Spray drones land on tracks, stubble and truck beds. Each end of their two skids needs a foot that takes the contact, grips, and closes the tube against mud.

The skid is an 18 mm aluminium tube, cut square, with about 150 mm free from its end to the next joint. That joint is 25 mm across on the same axis and must stay off the ground. On level ground a foot carries 69 N, and about 210 N in a hard landing. It must go on without tools or fasteners and not slide off when the craft is dragged. Expect pesticide, sun and wash water. 4,000 a year.

Soft contact, grip and a closed end point to a rubber cap that is pushed on. EPDM stands sun and wash water.

The bore is 17 mm on an 18 mm tube, so the rubber is stretched by about 6% and holds itself over 50 mm of length. Another 12 mm of solid rubber closes the end, and its edge is rounded by 9 mm so that it rides over stubble.

Outside it is 36 mm across, which keeps the 25 mm joint 5.5 mm off the ground while the skid is unloaded. The wall is 9.5 mm there, and tapers to 3 mm at the mouth, so that the edge lies close to the tube and doesn't catch. Two shallow grooves run round the thick part.

A hard landing needs that gap. The skid's wall is 1.5 mm, its two joints are 126 mm apart, and the feet bear about 155 mm beyond them. At 210 N a foot it bends by 210 × 155² × (3 × 126 + 2 × 155) / (6 × 69,000 × 2,670) = 3.1 mm. A foot 29 mm across has 6 mm of rubber, which gives about 1 mm more, but its gap is only 2 mm: about 2 mm short, so the joint would strike the ground. At 36 mm across the thicker rubber gives about 1 × 9.5 / 6 = 1.6 mm. The two come to 4.7 mm, and the joint stays 0.8 mm clear. At 69 N they come to less than 2 mm.

The foot is pressed round a side core, from which the rubber can be stretched off.

CAD program (CadQuery, mm):

```python
"""Foot. Its mouth is at z = 0."""

import cadquery as cq

FOOT_D = 36  # keeps the skid's joint off the ground in a hard landing
FOOT_MOUTH_D = 23
FOOT_L = 62
FOOT_DEPTH = 50
SKID_D = 18

r = FOOT_D / 2
foot = (
    cq.Workplane("XZ")
    .polyline([(0, 0), (FOOT_MOUTH_D / 2, 0), (r, 28), (r, FOOT_L), (0, FOOT_L)])
    .close()
    .revolve(360, (0, 0, 0), (0, 1, 0))
    .faces(">Z")
    .edges()
    .fillet(9)
)
for z in (32, 46):
    foot = foot.cut(cq.Workplane("XY", origin=(0, 0, z)).circle(r + 1).circle(r - 1).extrude(2))
foot = foot.cut(cq.Workplane("XY").circle((SKID_D - 1) / 2).extrude(FOOT_DEPTH))

result = foot
```
